On a drone's deck, the gas release for its airbag, two radios with aerials and a firing board need a cover. Positions are in mm from the deck's centre, x right, y forward, heights above the deck: the release is 15 wide, from y -22 to 26 and 16.5 high, with a boss on its right that reaches x 16.9, from y -17.4 to -3.4 and from height 4.5 to 13.5, and the board's top, at 8.3, reaches x 31.8 and carries a switch. M2 screw seats lie at height 8.3, at (12.4, -20.6) and (±19.5, 24.5). A 20 mm collar at height 9 ends at y -25.5 behind, another housing starts at y 29.5 ahead, leads and a 7.5 mm flat cable pass between, and on the left an arming pointer at y -11.5, height 9, swings 3.8 and reaches x -28. A clear dome overhead leaves 23 at the middle and 13 at x 33. It must let 2.4 and 5.8 GHz through; 300 a year.

Metal would blind the aerials, and a mould for a shell with openings on every side is poor value at 300 a year. Sintered nylon passes the radio signals and needs no tool.

The shell is a low dome with a 0.9 mm wall. Its top is 20.5 mm above the deck, and it falls away to the sides as the clear dome does. The plan narrows toward the rear, where a notch clears the collar by 0.4 mm. The notch's top lies 19.4 mm above the deck: a dome 19.8 mm high would keep only 0.4 mm of roof over it, too thin for sintered nylon. At 20.5 mm the roof's underside, at 19.6 mm, clears the notch, and the roof keeps its full 0.9 mm.

Three sunk pillars, 5.8 mm across, stand on the screw seats, with 1.5 mm of floor under each screw head. At 6.2 mm across, the rear one would pass the release's boss by only 0.1 mm, less than the scatter of sintered nylon; 5.8 mm leaves a gap of 0.3 mm there, and a wall of 0.7 mm round each screw head's bore. The lower edge hangs 5 mm above the deck. Leads leave by cut-outs 7.2 mm high along the front, and the flat cable by a 10.4 mm slot. On the right, the wall is cut back to 12.2 mm above the deck, so the board and its switch stay open to the side. The pointer shows in a window 8.6 mm wide.

The model, in build123d:

```python
"""Inflator cover."""

import math
from build123d import *

DECK_Z = 106  # top of the deck
ARM_Z = DECK_Z + 9  # middle of the collar and axis of the arming pointer
LATTICE_PITCH = 6.2
LATTICE_Y = -17.5
COLLAR_D = 20
COLLAR_REAR = -37.5
COLLAR_L = 12
FIRING_Z, FIRING_T, COVER_POST = ARM_Z - 2.3, 1.6, (-19.5, 24.5)
FIRING_SCREWS = [(2 * LATTICE_PITCH, LATTICE_Y - LATTICE_PITCH / 2), (19.5, 24.5), (19.5, -21.5)]  # two are also the cover's, the third is the board's own
M2_CLEAR = 2.4
FLEX_W = 8.4
CRANK_Y = -11.5
FLAG_END = -28
FLAG_POINT = 3.8
FIRING_BOARD = (9.5, 31.8, -25.5, 27.5)  # from and to in x and in y
HOOD_WALL = 0.9
COVER_PLAN = [(0, 29.2), (18, 29.1), (28.5, 27), (33.4, 18), (33.4, 4), (29.5, -9), (22.5, -19.5), (13.5, -26), (0, -28.4)]  # right half of its rim, from the housing to the collar
COVER = [(111, 1, 1), (115.5, 0.99, 0.995), (120, 0.88, 0.98), (123.8, 0.64, 0.95), (126.5, 0.33, 0.9)]  # z, and the share of the rim's width and length; the roof's underside clears the collar's notch
UP = (Align.CENTER, Align.CENTER, Align.MIN)


def cover_body(wall):
    """A dome on a plan that narrows toward the collar; with wall, the room inside it."""
    width, length = (max(p[k] for p in COVER_PLAN) for k in (0, 1))
    with BuildPart() as dome:
        for k, (z, across, along) in enumerate(COVER):
            below, above = COVER[max(k - 1, 0)], COVER[min(k + 1, len(COVER) - 1)]
            lean = math.pi / 2 if k == len(COVER) - 1 else math.atan2((below[1] - above[1]) * width, above[0] - below[0])
            across, along = across - 1.1 * wall * max(math.cos(lean), 0.6) / width, along - 1.1 * wall / length
            with BuildSketch(Plane.XY.offset(z - wall * (math.sin(lean) if k else 1))):
                with BuildLine():
                    Spline(*[(s * x * across, y * along) for s, half in ((-1, COVER_PLAN[:-1]), (1, COVER_PLAN[:0:-1])) for x, y in half], periodic=True)
                make_face()
        loft()
    return dome.part


def hood(body, pillars, foot):
    """That body hollowed, with sunk screw pillars that stand on z = foot."""
    with BuildPart() as posts:
        with Locations(*[(x, y, foot) for x, y in pillars]):
            Cylinder(PILLAR_R, 20, align=UP)
        add(body(HOOD_WALL / 2), mode=Mode.INTERSECT)
    with BuildPart() as part:
        add(body(0))
        add(body(HOOD_WALL), mode=Mode.SUBTRACT)
        add(posts.part)
        with Locations(*[(x, y, foot) for x, y in pillars]):
            Cylinder(M2_CLEAR / 2, 20, align=UP, mode=Mode.SUBTRACT)
            with Locations((0, 0, PILLAR_FLOOR)):
                Cylinder(2.2, 20, align=UP, mode=Mode.SUBTRACT)
    return part.part


PILLAR_R = 2.9  # the rear pillar clears the release's boss by 0.3
PILLAR_FLOOR = 1.5
COVER_WAYS, COVER_RELIEF = 7.2, 16.2  # height of the ways, and x at which the relief begins
COVER_SCREWS = FIRING_SCREWS[:2] + [COVER_POST]

front, rim = COVER_PLAN[0][1], COVER[0][0]
with BuildPart() as cover:
    add(hood(cover_body, COVER_SCREWS, FIRING_Z + FIRING_T))
    with BuildSketch(Plane.XZ.offset(-COLLAR_REAR - COLLAR_L - 1.2)):
        with Locations((0, ARM_Z)):
            Circle(COLLAR_D / 2 + 0.4)
            Rectangle(COLLAR_D + 0.8, 10, align=(Align.CENTER, Align.MAX))
    extrude(amount=6, mode=Mode.SUBTRACT)
    # Ways for the leads and the flat cable, the window of the arming pointer, and the relief over the firing board and its switch
    with BuildSketch(Plane.XY.offset(rim)):
        with Locations((0, front)):
            Rectangle(2 * front, 6)
        with Locations((-front, front)):
            Rectangle(11, 13)
        with Locations((COVER_RELIEF, 0)):
            Rectangle(front, 3 * front, align=(Align.MIN, Align.CENTER))
        with Locations(*COVER_SCREWS):
            Circle(PILLAR_R + 0.1, mode=Mode.SUBTRACT)
    extrude(amount=COVER_WAYS, mode=Mode.SUBTRACT)
    with Locations((0, front, rim)):
        Box(FLEX_W + 2, 14, 20, align=UP, mode=Mode.SUBTRACT)
    with BuildSketch(Plane.YZ.offset(FLAG_END - 5)):
        with Locations((CRANK_Y, rim)):
            SlotCenterToCenter(2 * (ARM_Z - rim), 2 * FLAG_POINT + 1, rotation=90)
    extrude(amount=11, mode=Mode.SUBTRACT)
    with Locations((FIRING_BOARD[0] - 0.4, 0, rim)):
        Box(front, 3 * front, FIRING_Z + FIRING_T - rim, align=(Align.MIN, Align.CENTER, Align.MIN), mode=Mode.SUBTRACT)

result = cover.part
```
